Inside a robot's elbow, cables pass close to a spinning belt pulley. They need a barrier, which also steadies the end of a cable sleeve on the pulley's axis.

Datum: the pulley's axis and the wall in front of it; distances are from that wall. The pulley lies at 12 to 26 mm. With its belt it is 60 mm across, and the belt runs straight up from it. The sleeve is 28 mm across, turns slowly up to 180° each way, and ends at 32. It runs in a snap-in bush for a 32 mm hole in 2 mm sheet.

The wall has M5 threads 46 mm to each side and 14 above the axis. A bundle of cables comes through a 28 mm port, 48 to one side and 26 below. It must be clipped there by a clamp with an M5 screw, 18 mm above the bundle. The cables turn behind the pulley, so stay within 35. The housing's inside radius is 71.

Dry, light loads. 400 a year.

The barrier has to pass behind the pulley and down both sides, and leave the top open for the belt. That is a hat shape, folded from one strip of 2 mm sheet with four bends.

The back stands at 29 to 31 mm, 3 mm clear of the pulley and just short of the sleeve's end. Its 32 mm hole takes the bush. The sides are 72 mm apart outside, which leaves 4 mm to the belt. They run from 34 below the axis to 38 above, so they cover the pulley's full height.

The feet carry the screws at 46 mm. They are only 24 mm high, from 2 to 26 above the axis, as the port's rim reaches up to 12 below it and must stay open. The side next to the port has a 6.4 mm hole for a pressed-in M5 nut, 8 below the axis, which holds the clamp. Its middle is 12.5 mm from the wall and 7.5 from the side's front edge. An M5 clinch nut needs about 7.1 there, or the edge bulges and the nut holds poorly; a hole 11 from the wall would leave it only 6. The nut and its screw clear the belt by 2 mm.

DC01 steel, laser cut, folded and zinc plated, needs no tool at this number.

The model, in build123d:

```python
"""Belt guard. The pulley's axis is the x axis, and z points up; the wall's face lies at x = 58, and the guard's back at x = 87 to 89."""

from collections import namedtuple
from build123d import *

ORIGIN = ((0, 0),)
CLEAR = {3: 3.4, 4: 4.5, 5: 5.5, 6: 6.6, 8: 9, 10: 11}
J4_OFFSET = 145  # height of the pulley's axis in the elbow; it cancels out below
SHEET = 2
CLINCH = {4: (5.4, 7.9), 5: (6.4, 8.7)}  # self-clinching nuts: hole and body
Clip = namedtuple("Clip", "d screw rise")  # rubber-lined loop clamps: bore, and where its middle lies from the screw
CLAMP_T = 0.8
CLAMP_LINER = 1.5
LARGE_CLAMP, CLAMP, SMALL_CLAMP, POWER_CLAMP, ENCODER_CLAMP = (Clip(d, screw, d / 2 + CLAMP_LINER + CLAMP_T) for d, screw in ((34, 25), (26, 21), (20, 18), (16, 16), (10, 13)))
BULKHEAD_X, BULKHEAD_SKIN = (46, 56), 2  # the wall's faces where its rear is milled, and how much further back the rear lies where it isn't, as under the guard
BULKHEAD_PORT = (48, J4_OFFSET - 26)
GUARD_X, GUARD_HALF, GUARD_Z, GUARD_FOOT, GUARD_FOOT_Z = (BULKHEAD_X[1] + BULKHEAD_SKIN, 89), 36, (-34, 38), 54, (2, 26)
GUARD_SCREWS, GUARD_CLIP, GUARD_HOLE = [(side * 46, sum(GUARD_FOOT_Z) / 2) for side in (-1, 1)], (70.5, BULKHEAD_PORT[1] - J4_OFFSET + SMALL_CLAMP.screw), 32
ADD, CUT = Mode.ADD, Mode.SUBTRACT


def square_to(axis, height=0):
    """The sketch plane square to an axis: its coordinates are (y, z) for "x", (x, z) for "y" and (x, y) for "z"."""
    return {"x": Plane.YZ.offset(height), "y": Plane.XZ.offset(-height), "z": Plane.XY.offset(height)}[axis]


def point(axis, height, spot=(0, 0)):
    return square_to(axis, height).from_local_coords(spot)


def slab(axis, sketch, start, end, mode=ADD, taper=0):
    """Extrudes a sketch along an axis; with taper it narrows toward the end."""
    way = point(axis, end) - point(axis, start)
    for face in sketch.faces():
        face = square_to(axis, start) * face
        face = face if face.normal_at().dot(way) > 0 else -face
        extrude(face, amount=way.length, taper=taper, mode=mode)


def rod(axis, d, start, end, at=ORIGIN, mode=ADD):
    """Cylinders along an axis."""
    way = point(axis, end) - point(axis, start)
    with Locations(*[Plane(point(axis, start, spot), z_dir=way) for spot in at]):
        Cylinder(d / 2, way.length, align=(Align.CENTER, Align.CENTER, Align.MIN), mode=mode)


def bore(axis, d, start, end, at=ORIGIN):
    rod(axis, d, start, end, at, CUT)


def block(xs, ys, zs, mode=ADD):
    with Locations((sum(xs) / 2, sum(ys) / 2, sum(zs) / 2)):
        Box(*(abs(b - a) for a, b in (xs, ys, zs)), mode=mode)


def outline(corners):
    """A polygon; a third number rounds that corner."""
    with BuildSketch() as sketch:
        area = sum(a[0] * b[1] - a[1] * b[0] for a, b in zip(corners, [*corners[1:], corners[0]]))
        Polygon(*[c[:2] for c in (corners if area > 0 else corners[::-1])], align=None)
        for x, y, r in (c for c in corners if len(c) == 3):
            fillet(sketch.vertices().sort_by_distance((x, y, 0))[0], r)
    return sketch.sketch


(foot, top), half, t, bend = GUARD_X, GUARD_HALF, SHEET, 2 * SHEET
side = [(top, half, bend), (foot + t, half, t), (foot + t, GUARD_FOOT), (foot, GUARD_FOOT), (foot, half - t, bend), (top - t, half - t, t)]
with BuildPart() as guard:
    slab("z", outline(side + [(x, -y, *r) for x, y, *r in side[::-1]]), *GUARD_Z)
    for zs in zip(GUARD_Z, GUARD_FOOT_Z):  # the feet are narrower than the legs
        block((foot, foot + bend + 1), (-GUARD_FOOT, GUARD_FOOT), zs, CUT)
    bore("x", GUARD_HOLE, top - t, top)
    bore("x", CLEAR[5], foot, foot + t, GUARD_SCREWS)
    bore("y", CLINCH[5][0], half - t, half, [GUARD_CLIP])

result = guard.part
```
